A target drone has two servos in the belly of its tail. This part closes the belly under them and comes off when a servo is changed.

Datum: front edge of the opening, on the centre line, at the level of the fuselage's side seam.

- The opening runs 164 mm aft. Its outer half width falls from 41.5 to 34 mm and its depth from 53 to 44 mm; the cover continues this surface.
- A metal bar on the centre line has M4 threads 35.5 and 125.4 mm aft. Its face lies 2.6 mm inside the outer surface.
- Both servo shafts lie 79 mm aft and 15 mm below the seam, and end 34.4 mm from the centre plane. Arms with 9 mm bosses are fitted from outside afterwards.
- Air suction up to 30 N; rain, sun and dust.
- 200 a year.

The cover is a tapering trough, straight along its length but with an ever-changing curve across it, so I vacuum-form it from ABS. Across the front the sheet stretches from 83 to about 160 mm, so it starts about 5 mm thick, and is blown into a bubble first to thin evenly. Bare ABS turns brittle in the sun, so the cover is painted. A 2.5 mm wall fills the 2.6 mm between the bar and the outer surface. The sides lean 2° at their top edge, so the part leaves its tool.

It stops 0.4 mm short of the front edge and of the seam, and about as much at the rear, so it drops out without prising.

Two 4.5 mm holes on the centre line take M4 screws into the bar. They share 30 N of suction, so more screws would only slow a servo change.

An 11 mm hole in each side clears the 9 mm arm boss by 1 mm all round. The holes can be closed circles because the shafts end inside the skin: with the arms off, the cover passes them.

The part in CadQuery (millimetres):

```python
"""Tail cover. The belly under the tail servos comes off to change them.

The origin is at the aircraft's nose, 1941 mm ahead of the front edge of the opening: x forward, y to the left, z up from the seam.
"""

import math
import cadquery as cq

PLY = 6
HULL = [(-2125, 33, 33, 43), (-1800, 49, 57, 60), (-1400, 77, 87, 72), (-1050, 111, 114, 78), (-800, 137, 131, 82),
        (-500, 151, 143, 85), (-250, 149, 143, 77), (-62, 140, 139, 65), (0, 134, 135, 60)]
FULLNESS = 3.2  # superellipse power below the seam
LEAN = 0.035  # draft at the seam
WALL = 2.5
SHELL_REAR = -2105
TAIL_COVER_X = -1941
TAIL_COVER_GAP = 0.4
KEEL_SCREWS = 90
TAIL_FRAME = (-1935, PLY)
STERN_FRAME = (SHELL_REAR + PLY / 2, PLY)
TAIL_SERVO = (-2020, 19, -15)
X, Y = cq.Vector(1, 0, 0), cq.Vector(0, 1, 0)


def smooth(rows, x):
    """The row at x on a smooth curve through the given rows."""
    k = max(0, min(len(rows) - 2, sum(r[0] <= x for r in rows) - 1))
    a, b = rows[k:k + 2]
    h = b[0] - a[0]
    t = (x - a[0]) / h

    def slope(j, i):
        p, q = rows[max(j - 1, 0)], rows[min(j + 1, len(rows) - 1)]
        return (q[i] - p[i]) / (q[0] - p[0])

    return [(1 + 2 * t) * (1 - t) ** 2 * a[i] + t * (1 - t) ** 2 * h * slope(k, i) + t * t * (3 - 2 * t) * b[i] + t * t * (t - 1) * h * slope(k + 1, i)
            for i in range(1, len(a))]


def steps(a, b, count):
    return [a + (b - a) * k / (count - 1) for k in range(count)]


def curve(points, start, end):
    ways = [start.normalized() * (points[1] - points[0]).Length, end.normalized() * (points[-1] - points[-2]).Length]
    return cq.Edge.makeSpline(points, tangents=ways, parameters=list(range(len(points))), scale=False)


def arch(x, inset=0):
    """Half a section from the left seam to the right one, below the seam."""
    w, _, h = smooth(HULL, x)
    n = FULLNESS

    def at(a):
        c, s = math.cos(a), abs(math.sin(a))
        r = (abs(c) ** n + s ** n) ** (-1 / n)
        return cq.Vector(x, (w - LEAN * h * r * s) * r * c, -h * r * s)

    inner = [at(a) - X.cross(at(a + 0.001) - at(a - 0.001)).normalized() * inset for a in steps(0, math.pi, 21)[1:-1]]
    return curve([cq.Vector(x, w - inset, 0), *inner, cq.Vector(x, inset - w, 0)], cq.Vector(0, -LEAN, -1), cq.Vector(0, -LEAN, 1))


def section(x):
    outer, inner = arch(x), arch(x, WALL)
    return cq.Wire.assembleEdges([
        outer,
        cq.Edge.makeLine(outer.endPoint(), inner.endPoint()),
        inner,
        cq.Edge.makeLine(inner.startPoint(), outer.startPoint()),
    ])


def keel_point(x):
    return cq.Vector(x, 0, -smooth(HULL, x)[2])


def back(frame):
    return frame[0] - frame[1]


TAIL_COVER_ENDS = (SHELL_REAR + TAIL_COVER_GAP, TAIL_COVER_X - TAIL_COVER_GAP)

# A place on the keel, its z outward
keel_x = (TAIL_FRAME[0] + back(STERN_FRAME)) / 2
forward = keel_point(keel_x + 10) - keel_point(keel_x - 10)
KEEL = cq.Plane(origin=keel_point(keel_x), xDir=forward, normal=Y.cross(forward))

skin = cq.Workplane(obj=cq.Solid.makeLoft([section(x) for x in steps(*TAIL_COVER_ENDS, 5)]))

above_gap = (
    cq.Workplane("XY", origin=(sum(TAIL_COVER_ENDS) / 2, 0, -TAIL_COVER_GAP))
    .box(200, 150, 20, centered=(True, True, False))
)

servo_hole = (
    cq.Workplane("XZ", origin=(TAIL_SERVO[0], 0, TAIL_SERVO[2]))
    .workplane(offset=TAIL_SERVO[1] + 10)
    .circle(11 / 2)
    .extrude(15)
)

screw_holes = (
    cq.Workplane(KEEL)
    .workplane(offset=0.05 + 2)
    .pushPoints([(KEEL_SCREWS / 2, 0), (-KEEL_SCREWS / 2, 0)])
    .circle(4.5 / 2)
    .extrude(-7)
)

result = (
    skin
    .cut(above_gap)
    .cut(servo_hole)
    .cut(servo_hole.mirror("XZ"))
    .cut(screw_holes)
)
```
